- A squeegee beam under a cleaning robot rolls with the floor's cross-fall on a level pin. Two of these parts, about 48 mm apart, join the pin to the steel plate that carries the beam.
- Datum: the plate's top face and the beam's centre line.
- Pin: 8 mm, axis 12 mm above the plate, along the direction of travel. Its front end hangs from the fork on an M8 eye bolt, whose eye is 18 mm across and stands 0.6 mm behind the front part.
- Roll: 2.5° each way.
- One part stands between the two legs of the fork that holds the pin. The legs are 66 mm apart inside and start 1.6 mm above the plate. The other stands just behind the fork, 0.6 mm clear of its back, which starts at the same height as the legs.
- Free height over the plate: 26 mm.
- Load: a knock of 100 N on the beam's end, 440 mm from the centre, which tries to turn the beam about an upright axis.
- Wet. 4,000 a year.

The knock turns the beam with 100 × 0.44 = 44 N m. Over 48 mm that puts about 920 N sideways on each part, far more than the beam's weight does. The pin's front end hangs on an eye bolt, which a harder blow would bend, so the fork's legs must catch the front part before it goes far.

For that it is 64 mm wide, 1 mm short of each leg. When the beam rolls 2.5° about the pin, the lower corner moves out to 32.5 mm, still inside the legs at 33 mm. So the part rolls freely and touches only in a blow. The contact is then about 8 mm high and 4 mm thick: some 29 MPa.

The part is flat 4 mm S235, laser-cut, welded on edge to the plate and powder coated with it. The welds must leave the fork room to roll: 0.6 mm from the rear part's front face, a 3 mm fillet would still be 2.4 mm high, and the fork's back starts at 1.6 mm. So the rear part is welded along its rear face only, and the front part along its faces but not round its ends, next to the legs. The middle 20 mm of the front part's rear face stay free of weld too: there the bolt's eye comes down to 12 − 9 = 3 mm above the plate, and the blades' drag pulls the part back against it, where a 3 mm fillet is just as high. It rises to 22 mm in the middle, which leaves almost 6 mm of steel over the 8.2 mm pin hole. The rear position needs less width, but one shape for both saves a second part.

The model, in CadQuery:

```python
"""Roll lug. The front one stands between the fork's legs, which take a blow on the beam's end."""

import math
import cadquery as cq

FORK_INSIDE = 66
LINK_T = 4
BEAM_Z = (34, 66)
ROLL_Z = 82
ROLL_PIN_D = 8

PLATE_TOP_Z = BEAM_Z[1] + LINK_T

half, high = FORK_INSIDE / 2 - 1, ROLL_Z - PLATE_TOP_Z
slope = math.atan2(10, half - 8)
along, up = math.cos(slope), math.sin(slope)

# distances from the outline's corners to the ends of their roundings, of radius 3 and 8
low_reach = 3 * math.tan((math.pi / 2 - slope) / 2)
top_reach = 8 * math.tan(slope / 2)

lug = (
    cq.Workplane("XZ")
    .moveTo(0, 0)
    .lineTo(half, 0)
    .lineTo(half, high - low_reach)
    .tangentArcPoint((half - low_reach * along, high + low_reach * up), relative=False)
    .lineTo(8 + top_reach * along, high + 10 - top_reach * up)
    .tangentArcPoint((8 - top_reach, high + 10), relative=False)
    .lineTo(0, high + 10)
    .close()
    .extrude(-LINK_T)
    .mirror("YZ", union=True)
)

pin_hole = cq.Workplane("XZ").center(0, high).circle((ROLL_PIN_D + 0.2) / 2).extrude(-LINK_T)

result = lug.cut(pin_hole)
```
